- Housing and air cylinder of a three-jaw gripper, 2,000 a year. Heights run from the mounting face.
- Adapter: 26 h7 spigot, 1.7 high; three M4 screws on Ø34, from either side; 3 mm pin on Ø34, 30° from a screw.
- Three steel jaws at 120°: flange 12 × 4.94, neck 5.94, soles at 28, inner ends moving from radius 7 to 10. Each tilts with 1.7 N m.
- Cam: 5.6 wide arms to radius 12.9, heights 25 to 35.65, on a Ø7.95 rod with an 8 × 11 × 2.2 lip seal.
- Piston Ø24.75, its seal 25.4 across, stopped at 17.5.
- Cap from 3 to 6.2: flange Ø25.9, spigot Ø25.4, seal 25.9 across; DIN 472 ring 26 × 1.2 below it.
- Cover Ø23 × 1, top at 37; M2 screws on Ø17.
- Two M5 fittings, 6 bar; two 4 mm C-slot switches.

The jaws rub on this part and the switches need undercut grooves along it. Extruded 6061 gives the grooves for one die and takes a hard coat that serves as the bearing. The blank is sawn, turned from both ends and milled.

The bores step from 26.04 to 25.5 to 25 mm, so the cap's seal clears the ring groove and the piston's seal clears the cap's seat. Between the cap's seat and a switch groove 1.75 mm of wall remains, stressed to about 4 MPa at 6 bar.

The rod runs on two 2.1 mm lands, one each side of its seal. The jaw slots have 6 mm necks between lips that are 4 mm thick outside the cover's recess and chamfered 0.7 underneath to clear the root of the jaw's neck. Their inner ends are rounded to 5.5, which leaves 0.7 mm beside the cover's M2 threads; square ends on slots of the same length would leave under 0.3.

M4 through holes lie between the jaws and M4 threads under them, since one 4.5 mm hole cannot serve both.

The model, in CadQuery:

```python
"""Body."""

import cadquery as cq
from math import cos, radians, sin, tan

BODY_D = 42
BODY_H = 37
RIM_W = 2
RIM_ANGLE = 30
EDGE = 0.3
SMALL_EDGE = 0.2
JAW_ANGLES = (60, 180, 300)
MOUNT_ANGLES = (0, 120, 240)
FRONT_ANGLE = MOUNT_ANGLES[2]
MOUNT_CIRCLE = 34
MOUNT_HOLE_D = 4.5
MOUNT_SEAT_W = 8
MOUNT_SEAT_DEPTH = 10
BASE_THREAD = 4  # under the jaws
BASE_THREAD_DEPTH = 7
PILOT_D = 26  # H8 once coated, centres the gripper on an adapter's h7 spigot
PILOT_DEPTH = 1.8  # down to the retaining ring; also the edge margin of DIN 472
PILOT_ALLOWANCE = 0.04  # for the hard coat, which takes 0.025
PILOT_CUT_D = PILOT_D + PILOT_ALLOWANCE
DOWEL_D = 3  # H7, for an ISO 2338 pin
DOWEL_DEPTH = 3
DOWEL_ANGLE = 90
DOWEL_PILOT_D = 2.8
DOWEL_PILOT_DEPTH = 3.6
SENSOR_SPREAD = 25
SENSOR_ANGLES = (FRONT_ANGLE - SENSOR_SPREAD, FRONT_ANGLE + SENSOR_SPREAD)
SENSOR_R = 16.6
SENSOR_D = 4.2
SENSOR_NECK = 3.4
SENSOR_FLARE_R = 19.6
SENSOR_FLARE = 25
BORE_D = 25  # H7
BORE_TOP = 17.5
LEAD_ANGLE = 20  # leads the piston's seal into the bore
CAP_SEAT_D = 25.5
CAP_SEAT_TOP = 8
CAP_CONE_Z = 3.7  # leads the cap's seal in, and stops the cap 0.2 past its place so that the ring goes in
CAP_CONE_ANGLE = 30
RING_GROOVE_D = 27.2  # DIN 472, 26 x 1.2
RING_GROOVE_W = 1.3
RING_Z = PILOT_DEPTH
ROD_HOLE_D = 8  # H7
ROD_SEAL_D = 11
ROD_SEAL_GROOVE_W = 2.5
ROD_SEAL_GROOVE_Z = 19.8  # leaves a bearing land of 2.1 on each side
CHAMBER_D = 13
CHAMBER_FLOOR = 24.7
HOOK_POCKET_R = 13  # centre of the pocket's round end
PORT_SPREAD = 20
CLOSE_PORT = (-PORT_SPREAD, 22)  # angle, height
OPEN_PORT = (PORT_SPREAD, 7)
PORT_THREAD = 5
PORT_THREAD_DEPTH = 5
PORT_FACE_D = 10
PORT_FACE_R = 20.2
AIRWAY_D = 1.5
RISER_D = 2  # from the cylinder's ceiling up to the closing airway
RISER_R = 10.5
RISER_TOP = 23
AIRWAY_ENDS = {CLOSE_PORT: RISER_R, OPEN_PORT: BORE_D / 2 - 0.5}  # the radius that each drilling reaches
SLOT_FLOOR = 28
SLOT_NECK_W = 6
SLOT_W = 12.2
SLOT_H = 5
SLOT_RELIEF = 0.5
LIP_CHAMFER = 0.7  # clears the unground root of the jaw's neck by 0.2
SLOT_END_R = 6.8  # the flange way is full width from here outward
SLOT_END_FILLET = 5.5
COVER_D = 23
COVER_T = 1
COVER_Z = BODY_H - COVER_T
COVER_PLAY = 0.2
COVER_SEAT_D = COVER_D + COVER_PLAY
SCREW_CIRCLE = 17
COVER_THREAD = 2
COVER_THREAD_DEPTH = 3.7
PITCH = {2: 0.4, 3: 0.5, 4: 0.7, 5: 0.8}  # ISO metric coarse
DRILL_POINT = 140


def polar(r, angle, z=0):
    return (r * cos(radians(angle)), r * sin(radians(angle)), z)


def lead_length(step, angle=LEAD_ANGLE):
    return step / tan(radians(angle))


def point_length(d):
    return d / 2 / tan(radians(DRILL_POINT / 2))


def tap_drill(thread):
    return thread - PITCH[thread]


def drilled_depth(thread, depth):
    """Full diameter of the tap drill: 1.5 pitches and a little under the thread."""
    return depth + 1.5 * PITCH[thread] + 0.1


def port_plane(angle, z):
    """On a port's face, z pointing out of the body."""
    return cq.Plane(origin=polar(PORT_FACE_R, angle, z), xDir=(0, 0, 1), normal=polar(1, angle))


def turned(points, x=0):
    """A profile of (radius, height) points, revolved about the vertical through (x, 0)."""
    return cq.Workplane("XZ", origin=(x, 0, 0)).polyline(points).close().revolve(360, (0, 0), (0, 1))


def drilled_hole(d, depth, mouth=0):
    """What a drill takes out below z = 0, with its point and a chamfered mouth."""
    points = [(0, 0), (d / 2 + mouth, 0)]
    if mouth:
        points.append((d / 2, -mouth))
    points += [(d / 2, -depth), (0, -depth - point_length(d))]
    return turned(points)


def tapped_hole(thread, depth):
    """A blind tapped hole below z = 0."""
    core_d = tap_drill(thread)
    core_depth = drilled_depth(thread, depth)
    return turned([
        (0, 0), (thread / 2 + SMALL_EDGE, 0), (thread / 2, -SMALL_EDGE), (thread / 2, -depth),
        (core_d / 2, -depth), (core_d / 2, -core_depth), (0, -core_depth - point_length(core_d))])


def upward(hole):
    """The same hole, going up from z = 0."""
    return hole.rotate((0, 0, 0), (1, 0, 0), 180)


def switch_groove():
    """The room of one switch groove on +x, with its top edge."""
    flare = BODY_D / 2 - SENSOR_FLARE_R
    mouth = SENSOR_NECK / 2 + flare * tan(radians(SENSOR_FLARE))
    groove = turned([
        (0, 0), (SENSOR_D / 2, 0), (SENSOR_D / 2, BODY_H - SMALL_EDGE),
        (SENSOR_D / 2 + SMALL_EDGE, BODY_H), (0, BODY_H)], SENSOR_R)
    opening = (
        cq.Workplane("XY")
        .polyline([
            (SENSOR_R, -SENSOR_NECK / 2), (SENSOR_FLARE_R, -SENSOR_NECK / 2), (BODY_D / 2, -mouth),
            (BODY_D / 2, mouth), (SENSOR_FLARE_R, SENSOR_NECK / 2), (SENSOR_R, SENSOR_NECK / 2)])
        .close()
        .extrude(BODY_H)
    )
    return groove.union(opening)


def jaw_guide():
    """The room of one T-slot along +x, with the pocket in which its hook sinks."""
    ceiling = SLOT_FLOOR + SLOT_H
    # Neck, and the relief in the floor
    neck = (
        cq.Workplane("XY", origin=(0, 0, SLOT_FLOOR - SLOT_RELIEF))
        .box(BODY_D, SLOT_NECK_W, BODY_H, centered=(False, True, False))
    )
    # Flange way
    flange_way = (
        cq.Workplane("XY", origin=(SLOT_END_R - SLOT_END_FILLET, 0, SLOT_FLOOR))
        .box(BODY_D, SLOT_W, SLOT_H, centered=(False, True, False))
        .edges("|Z")
        .fillet(SLOT_END_FILLET)
    )
    # Chamfers under the lips, which clear the roots of the jaw's neck
    lips = (
        cq.Workplane("YZ")
        .polyline([
            (-SLOT_NECK_W / 2 - LIP_CHAMFER, ceiling), (SLOT_NECK_W / 2 + LIP_CHAMFER, ceiling),
            (SLOT_NECK_W / 2, ceiling + LIP_CHAMFER), (-SLOT_NECK_W / 2, ceiling + LIP_CHAMFER)])
        .close()
        .extrude(BODY_D)
    )
    # Hook pocket
    pocket = (
        cq.Workplane("XY", origin=(HOOK_POCKET_R / 2, 0, CHAMBER_FLOOR))
        .slot2D(HOOK_POCKET_R + SLOT_NECK_W, SLOT_NECK_W)
        .extrude(SLOT_FLOOR - CHAMBER_FLOOR)
    )
    return neck.union(flange_way).union(lips).union(pocket)


def screw_seat():
    """The room of one mounting screw on +x: open seat and through hole."""
    slot_x = (MOUNT_CIRCLE - MOUNT_SEAT_W) / 2 + BODY_D / 4
    floor = BODY_H - MOUNT_SEAT_DEPTH
    seat = (
        cq.Workplane("XY", origin=(slot_x, 0, floor))
        .slot2D(BODY_D / 2, MOUNT_SEAT_W)
        .extrude(MOUNT_SEAT_DEPTH)
    )
    edge = (
        cq.Workplane("XY", origin=(slot_x, 0, BODY_H - EDGE))
        .slot2D(BODY_D / 2, MOUNT_SEAT_W)
        .extrude(EDGE, taper=-45)
    )
    hole = turned([
        (0, 0), (MOUNT_HOLE_D / 2 + SMALL_EDGE, 0), (MOUNT_HOLE_D / 2, SMALL_EDGE),
        (MOUNT_HOLE_D / 2, floor - SMALL_EDGE), (MOUNT_HOLE_D / 2 + SMALL_EDGE, floor), (0, floor)], MOUNT_CIRCLE / 2)
    return seat.union(edge).union(hole)


r = BODY_D / 2
groove, guide, seat = switch_groove(), jaw_guide(), screw_seat()

# Round with its rim and base edge
body = turned([
    (0, 0), (r - EDGE, 0), (r, EDGE), (r, BODY_H - RIM_W * tan(radians(RIM_ANGLE))), (r - RIM_W, BODY_H), (0, BODY_H)])

# Cover recess; under it the cam chamber, rod guide, cylinder, cap seat and pilot
body = body.cut(turned([
    (0, 0), (PILOT_CUT_D / 2 + EDGE, 0), (PILOT_CUT_D / 2, EDGE), (PILOT_CUT_D / 2, CAP_CONE_Z),
    (CAP_SEAT_D / 2, CAP_CONE_Z + lead_length((PILOT_CUT_D - CAP_SEAT_D) / 2, CAP_CONE_ANGLE)), (CAP_SEAT_D / 2, CAP_SEAT_TOP),
    (BORE_D / 2, CAP_SEAT_TOP + lead_length((CAP_SEAT_D - BORE_D) / 2)), (BORE_D / 2, BORE_TOP),
    (ROD_HOLE_D / 2 + SMALL_EDGE, BORE_TOP), (ROD_HOLE_D / 2, BORE_TOP + SMALL_EDGE),
    (ROD_HOLE_D / 2, CHAMBER_FLOOR - EDGE), (ROD_HOLE_D / 2 + EDGE, CHAMBER_FLOOR),
    (CHAMBER_D / 2, CHAMBER_FLOOR), (CHAMBER_D / 2, COVER_Z), (COVER_SEAT_D / 2, COVER_Z),
    (COVER_SEAT_D / 2, BODY_H - SMALL_EDGE), (COVER_SEAT_D / 2 + SMALL_EDGE, BODY_H), (0, BODY_H)]))

# Grooves for the retaining ring and the rod seal
body = body.cut(cq.Workplane("XY", origin=(0, 0, RING_Z)).circle(RING_GROOVE_D / 2).extrude(RING_GROOVE_W))
body = body.cut(cq.Workplane("XY", origin=(0, 0, ROD_SEAL_GROOVE_Z)).circle(ROD_SEAL_D / 2).extrude(ROD_SEAL_GROOVE_W))

# Jaw guides, mounting seats and switch grooves
for tool, angles in ((guide, JAW_ANGLES), (seat, MOUNT_ANGLES), (groove, SENSOR_ANGLES)):
    for a in angles:
        body = body.cut(tool.rotate((0, 0, 0), (0, 0, 1), a))

# Cover screws
for a in MOUNT_ANGLES:
    body = body.cut(tapped_hole(COVER_THREAD, COVER_THREAD_DEPTH).translate(polar(SCREW_CIRCLE / 2, a, COVER_Z)))

# Base threads and dowel hole
for a in JAW_ANGLES:
    body = body.cut(upward(tapped_hole(BASE_THREAD, BASE_THREAD_DEPTH)).translate(polar(MOUNT_CIRCLE / 2, a)))
dowel_place = polar(MOUNT_CIRCLE / 2, DOWEL_ANGLE)
body = body.cut(upward(drilled_hole(DOWEL_D, DOWEL_DEPTH, SMALL_EDGE)).translate(dowel_place))
body = body.cut(upward(drilled_hole(DOWEL_PILOT_D, DOWEL_PILOT_DEPTH)).translate(dowel_place))

# Ports and their airways
for port, end_r in AIRWAY_ENDS.items():
    plane = port_plane(*port)
    place = cq.Location(plane)
    body = body.cut(cq.Workplane(plane).circle(PORT_FACE_D / 2).extrude(r - PORT_FACE_R + 1))
    body = body.cut(cq.Workplane(obj=tapped_hole(PORT_THREAD, PORT_THREAD_DEPTH).val().moved(place)))
    body = body.cut(cq.Workplane(obj=drilled_hole(AIRWAY_D, PORT_FACE_R - end_r).val().moved(place)))
body = body.cut(upward(drilled_hole(RISER_D, RISER_TOP - BORE_TOP)).translate(polar(RISER_R, CLOSE_PORT[0], BORE_TOP)))

result = body
```
